In a toy robot this part closes the battery case and carries the controller above it. To change cells it slides off rearward with the controller still on it.

Datum: the case's rim, z up; x from the middle; y to the rear, from a line 31.3 mm behind the case's front.

- The case is 58 × 69 mm outside, with 1.4 mm walls. Cells reach z = -0.5.
- Two loops at the front, x = ±18, have openings 7.4 wide and 1.6 high above the rim.
- Two captive M2.5 screws rise at (±19, 33.6) to z = 0.8. Their wells end at z = -2, in notches open to the rear.
- The controller board lies at z = 11.2, with 2.4 mm holes at (±10, -6) and (±10, 32).
- Load: 50 N down, shared almost evenly by the four holes, and the robot's 5 N when it is lifted by its back.
- Opened weekly. 10,000 a year.

Because it has to slide off over the cells, the underside stays flat except at the two screws. I mould it in ABS as a 2 mm plate. Two lugs, 7 mm wide and 1.4 thick, run into the loops and hold the front down.

At the rear, two bosses reach 2 mm below the plate and leave through the open notches. Each holds a flanged brass insert, since weekly use would wear a plastic thread. The flange sits on top, so the screw draws it onto the plastic.

Four posts, 5.2 mm across, reach the board at 11.2 mm and take tapping screws. The rear pair stands near the wall. The front pair stands in mid-span, where 12 N on each post bends the plate by 12 × 17.6 = 211 N mm. A rib 1.2 mm thick and 3 high runs through them almost from wall to wall. It makes a 20 mm strip of the lid about 2.7 times as stiff, at some 22 N/mm².

The part in FreeCAD (millimetres):

```python
"""Battery lid. Its four posts carry the controller with wings and tail. Nothing of it reaches in among the cells, so it slides straight off to the rear with the controller on it."""

from math import radians, tan
import FreeCAD as App
import Part
from FreeCAD import Vector

GRID = 4
FRAME_T = 1.6
FACE = FRAME_T / 2
CAP_OUT = 3.2
NUT_KNURL, NUT_L, NUT_FLANGE = 3.5, 4, (4.6, 0.5)  # a flanged M2.5 heat-set insert; the screw draws the flange onto the plastic
NUT_BORE = NUT_KNURL - 0.4  # as moulded: the plastic melts into the knurl
CORNER, BEND, STRAIGHT = "corner", "bend", "straight"
PEG_AT = {CORNER: 5.6, BEND: 5, STRAIGHT: 5}
BASE_Z = CAP_OUT + 2 * PEG_AT[CORNER] + 2 * GRID  # from the floor to the middle of the robot's base plate
BASE_TOP = BASE_Z + FACE
DECK_Y = 9
DECK_Z = 71
TYRE_R = 33
AXLE_Z = TYRE_R
CASE_H = 2 * (AXLE_Z - BASE_TOP)
DRAFT = 0.6
LEAD_IN = 0.3
PILOT = 1.7
MOUNT_X = 7
TRAY_W, TRAY_FRONT, TRAY_REAR, TRAY_H, TRAY_WALL = 57.8, -31.1, 37.8, 16.2, 1.4
TRAY_Y, TRAY_Z = -MOUNT_X, BASE_TOP + CASE_H
LID_T = 2
LID_SCREWS = [(x, 33.6) for x in (-19, 19)]
LID_BOSS = 7
LID_RIB = (1.2, 3)
LID_SEAT = TRAY_H + LID_T - NUT_L  # the lid's bosses lie in two notches of the rear wall, and stand on the screws' wells
LUG_X = 18
LUG_W = 7
LUG_L = 2.2
LID_Z = TRAY_Z + TRAY_H
DECK_SCREWS = [(x, y) for x in (-10, 10) for y in (-22, 16)]


def both(v):
    return (-v, v)


def outline(length, width, radius, z, at=(0, 0)):
    """A rectangle at height z, rounded if it has a radius."""
    x, y = length / 2 - radius, width / 2 - radius
    corners = [Vector(at[0] + sx * x, at[1] + sy * y, z) for sx, sy in ((1, 1), (-1, 1), (-1, -1), (1, -1))]
    if not radius:
        return Part.makePolygon(corners + corners[:1])
    arcs = [Part.makeCircle(radius, c, Vector(0, 0, 1), 90 * i, 90 * (i + 1)) for i, c in enumerate(corners)]
    edges = []
    for arc, following in zip(arcs, arcs[1:] + arcs[:1]):
        edges += [arc, Part.makeLine(arc.Vertexes[-1].Point, following.Vertexes[0].Point)]
    return Part.Wire(edges)


def slab(length, width, radius, z, high, draft, at=(0, 0)):
    """A drafted block that rises from z, or hangs from it if high is negative."""
    inset = abs(high) * tan(radians(draft))
    end = outline(length - 2 * inset, width - 2 * inset, radius - inset if radius else 0, z + high, at)
    return Part.makeLoft([outline(length, width, radius, z, at), end], True, True)


def cone(d, z0, z1, places=((0, 0),), draft=DRAFT):
    """Drafted round bosses or holes, d across at z0 and narrower toward z1."""
    r, high = d / 2, abs(z1 - z0)
    ends = (r, r - high * tan(radians(draft)))
    if z1 < z0:
        ends = ends[::-1]
    shapes = []
    for x, y in places:
        base = Vector(x, y, min(z0, z1))
        if draft:
            shapes.append(Part.makeCone(ends[0], ends[1], high, base))
        else:
            shapes.append(Part.makeCylinder(r, high, base))
    return shapes


def cut_all(shape, tools):
    for tool in tools:
        shape = shape.cut(tool)
    return shape


def lead_in(d, z, way, places=((0, 0),)):
    """Chamfers the mouth of a bore that opens at z, toward +Z or -Z."""
    return cone(d + 2 * LEAD_IN, z, z - way * LEAD_IN, places, 45)


def nut_seat(z, way, places=((0, 0),)):
    """The bore of an insert that goes in at z, from +Z or -Z, with a recess that its flange stops in."""
    floor = z - way * NUT_FLANGE[1]
    return (
        cone(NUT_BORE, z, z - way * 2 * NUT_L, places, 0)
        + cone(NUT_FLANGE[0] + 0.1, z, floor, places, 0)
        + cone(NUT_KNURL, floor, floor - way * (NUT_KNURL - NUT_BORE) / 2, places, 45)
    )


TRAY_GROW = (TRAY_H - TRAY_WALL) * tan(radians(DRAFT))
LOOPS = [(x, TRAY_FRONT - TRAY_GROW - LUG_L / 2) for x in both(LUG_X)]

LID_POSTS = [(x, y + DECK_Y - TRAY_Y) for x, y in DECK_SCREWS]
LID_POST_H = DECK_Z - FACE - LID_Z

inset = LEAD_IN - TRAY_GROW
part = slab(TRAY_W - 2 * inset, TRAY_REAR - TRAY_FRONT - 2 * inset, 2.2 - inset, 0, LID_T, 2, (0, (TRAY_REAR + TRAY_FRONT) / 2))
lugs = [slab(LUG_W, 2 * LUG_L, 0, 0, TRAY_WALL, 2, (x, y + LUG_L / 2)) for x, y in LOOPS]
part = part.multiFuse(lugs).removeSplitter()
# the lower front edges of the lugs
lug_edges = [e for e in part.Edges if e.CenterOfMass.y < TRAY_FRONT - LUG_L and abs(e.CenterOfMass.z) < 0.01]
part = part.makeChamfer(LEAD_IN, lug_edges)

posts = cone(5.2, LID_T, LID_POST_H, LID_POSTS)
rib = slab(TRAY_W - 2 * TRAY_WALL, LID_RIB[0], 0.4, LID_T, LID_RIB[1], 1, (0, LID_POSTS[0][1]))  # carries the front posts to the side walls
part = part.multiFuse(posts + [rib]).removeSplitter()
part = cut_all(part, cone(PILOT + 0.1, LID_POST_H, TRAY_WALL, LID_POSTS, 0.5))
part = cut_all(part, lead_in(PILOT, LID_POST_H, 1, LID_POSTS))

bosses = [slab(LID_BOSS, 2 * (TRAY_REAR - LEAD_IN - y), 1, 0, LID_SEAT - TRAY_H, 2, (x, y)) for x, y in LID_SCREWS]
part = part.multiFuse(bosses).removeSplitter()
part = cut_all(part, nut_seat(LID_T, 1, LID_SCREWS))

result = part.removeSplitter()
Part.show(result)
```
